We need the rear half of the cover round a waiter robot's base, 500 a year. Datum: floor under the base's centre, y backward, z up.

It meets the front half at the plane y = 0. The front half needs the same outline, the same fixing points and the same three sensors, mirrored to the front. At the top it tucks under a round panel of radius 161, underside z 197. Inside are a chassis plate of radius 232 at z 70 to 75, with M4 threads at x ±188, y 110, and a deck 336 × 226 with its top at z 180. Castor wheels 50 mm high swing out to radius 246 below it. Stay within radius 265.

At z 122 it holds three M20 sensors, straight back and 30° to each side, an M20 charging socket 15° to the robot's left and a 22 mm button 15° to its right. Expect kicks, mops and spills. Staff must get it off without tools.

Both halves share outline, fixings and sensors, so one mould can make both if the part also mates with itself turned round. I therefore give one rim a lip 2 mm high and the other rim a rebate for it. That doubles the use of the tool to 1,000 shots a year, in white ABS with a 3 mm wall.

The skin swells to radius 246 at sensor height and ends at z 53, which leaves the castor wheels 3 mm. Two lugs reach under the chassis plate, 0.7 mm clear at their tips and, by their draft, 0.37 at its edge, with 4.5 holes for thumb screws that a hand finds under the rim. Two ribs stand over the deck and carry the top edge. They are 1 mm thick at the free end, with 0.4° of draft a side, and meet the 3 mm skin 1.7 thick. Ribs that start 1.8 thick with 0.6° widen to 2.8 there and mark it. The draft also eats into the play, so the ribs start 0.55 mm over the deck and keep 0.35 at its edge. With 0.6° of draft, a start of 0.35 shrinks to 0.04, and a start of 0.5 under the plate to nothing, so that the half may jam before it is home. The lugs have the same 0.4° of draft. They still meet the skin up to 3.7 thick and will mark it. I leave them 3 thick at the tip because of the kicks; the marks lie low, where the skin leans inward.

The two outer sensor holes point 30° off the mould's pull and would need slides. All three are drilled in a jig instead, 20.5 in diameter. So are the lugs' 4.5 holes, which stand square to the pull. The socket's 20.5 hole and the button's 22.5 hole are added to rear halves only.

The skin curves and leans at z 122, so a flat bezel held level stands about 1.2 mm off above its hole, where water would run in. I therefore bed all five bezels in a bead of silicone that fills this gap all round. Their nuts stay finger-tight until it has set, so that they don't tilt the bezels.

The part in CadQuery (millimetres):

```python
"""Rear base shell: the front half's moulding, with two more holes.

Drawn in the front half's place, at negative y; half a turn about z brings it to the rear. The origin is on the floor under the base's centre."""

import math
import cadquery as cq

SIDES = (1, -1)  # left, right
CLEAR = {3: 3.4, 4: 4.5, 5: 5.5, 6: 6.6, 8: 9}  # clearance holes, ISO 273 medium
WALL = 3
SEAM = 0.3  # the rebate is so much deeper than the lip is high
LIP_H, REBATE, LIP_PLAY = 2, 1.5, 0.2  # half-lap seam: height of the lip, how far under the skin the rebate begins, and the play between them
BASE = ((156, 196.8), (188, 191.5), (214, 181), (236, 158), (246, 122), (242, 84), (231, 53))  # the castors swivel under the rim
SONAR_Z = 122
SONAR_HOLE = 20.5  # the skin leans here, so every bezel is bedded in silicone
SONAR_ANGLES = (-30, 0, 30)
CHARGER_ANGLE, RELEASE_ANGLE, RELEASE_HOLE = -15, 15, 22.5  # between the three rear sensors: the charging socket, and the button that releases the brakes
LUG_X, LUG_Y, LUG_W, LUG_T, LUG_DRAFT, LUG_GAP = 188, 110, 20, 3, 0.4, 0.7  # for thumb screws that a hand reaches under the rim; the draft leaves 0.37 of the gap at the plate's edge
BASE_RIB, BASE_RIB_X, BASE_RIB_Y, BASE_RIB_GAP = (1, 16), 165, 80, 0.55  # thickness and gap at the free end; the lugs' draft leaves 0.35 of the gap at the deck's edge
WING_Z = 70
TOP_DECK = (336, 226, 5)
TOP_Z = 175
DECK_TOP = TOP_Z + TOP_DECK[2]


def drafted(width, height, x, z, start, length):
    """A rectangular prism drawn out towards the skin, growing with the lugs' draft."""
    grow = 2 * length * math.tan(math.radians(LUG_DRAFT))
    return (
        cq.Workplane("XZ", origin=(x, -start, z))
        .rect(width, height)
        .workplane(offset=length)
        .rect(width + grow, height + grow)
        .loft(combine=True)
    )


def under(inset, end=0):
    """Points (x, z) of a curve that runs so far under the skin."""
    line = cq.Edge.makeSpline([cq.Vector(r, 0, z) for r, z in BASE])
    points = []
    for k in range(17):
        t = end + (1 - 2 * end) * k / 16
        p = line.positionAt(t) + line.tangentAt(t).cross(cq.Vector(0, -inset, 0))
        points.append((p.x, p.z))
    return points


def band(outer, inner):
    return cq.Workplane("XZ").spline(outer).lineTo(*inner[-1]).spline(inner[::-1]).close()


def half_turn(curve, over):
    """The body within a curve, turned through the front half."""
    top, low = BASE[0], BASE[-1]
    lips = [(0, low[1] - 4 - over), (0, top[1] + 4 + over)]
    if over:
        lips = [low, *lips, top]
    profile = cq.Workplane("XZ").spline(curve)
    for point in lips:
        profile = profile.lineTo(*point)
    return profile.close().revolve(180, (0, 1, 0), (0, 0, 0))


def base_forms():
    """The front half of the base; the rear half is the same moulding. Two lugs reach under the chassis, two ribs stand on its top deck,
    and a lip on one rim stands in the rebate of the other half."""
    lip = band(under(REBATE + LIP_PLAY, 0.02), under(WALL - 0.1, 0.02)).extrude(-LIP_H)
    outside = half_turn(BASE, 0).union(lip)

    rebate = band(under(REBATE, 0.018), under(WALL + 1, 0.018)).extrude(-LIP_H - SEAM)
    room = half_turn(under(WALL), 2 * WALL).union(rebate.rotate((0, 0, 0), (0, 0, 1), 180))
    for s in SIDES:
        room = room.cut(drafted(LUG_W, LUG_T, s * LUG_X, WING_Z - LUG_GAP - LUG_T / 2, LUG_Y - 8, 58))
        room = room.cut(drafted(*BASE_RIB, s * BASE_RIB_X, DECK_TOP + BASE_RIB_GAP + BASE_RIB[1] / 2, BASE_RIB_Y, 55))
    return outside, room


def skin_hole(angle, d):
    return cq.Workplane(sonar_plane(angle)).workplane(offset=-20).circle(d / 2).extrude(30)


def make_base_shell():
    outside, room = base_forms()
    shell = outside.cut(room)
    for angle in SONAR_ANGLES:
        shell = shell.cut(skin_hole(angle, SONAR_HOLE))
    screws = (
        cq.Workplane("XY", origin=(0, 0, WING_Z - 2 * WALL))
        .pushPoints([(s * LUG_X, -LUG_Y) for s in SIDES])
        .circle(CLEAR[4] / 2)
        .extrude(4 * WALL)
    )
    return shell.cut(screws)


REAR_HOLES = ((CHARGER_ANGLE, SONAR_HOLE), (RELEASE_ANGLE, RELEASE_HOLE))


def sonar_plane(angle):
    out = cq.Vector(math.sin(math.radians(angle)), -math.cos(math.radians(angle)), 0)
    return cq.Plane(out * max(r for r, _ in BASE) + cq.Vector(0, 0, SONAR_Z), (0, 0, 1), out)


shell = make_base_shell()
for angle, d in REAR_HOLES:
    shell = shell.cut(skin_hole(angle, d))

result = shell
```
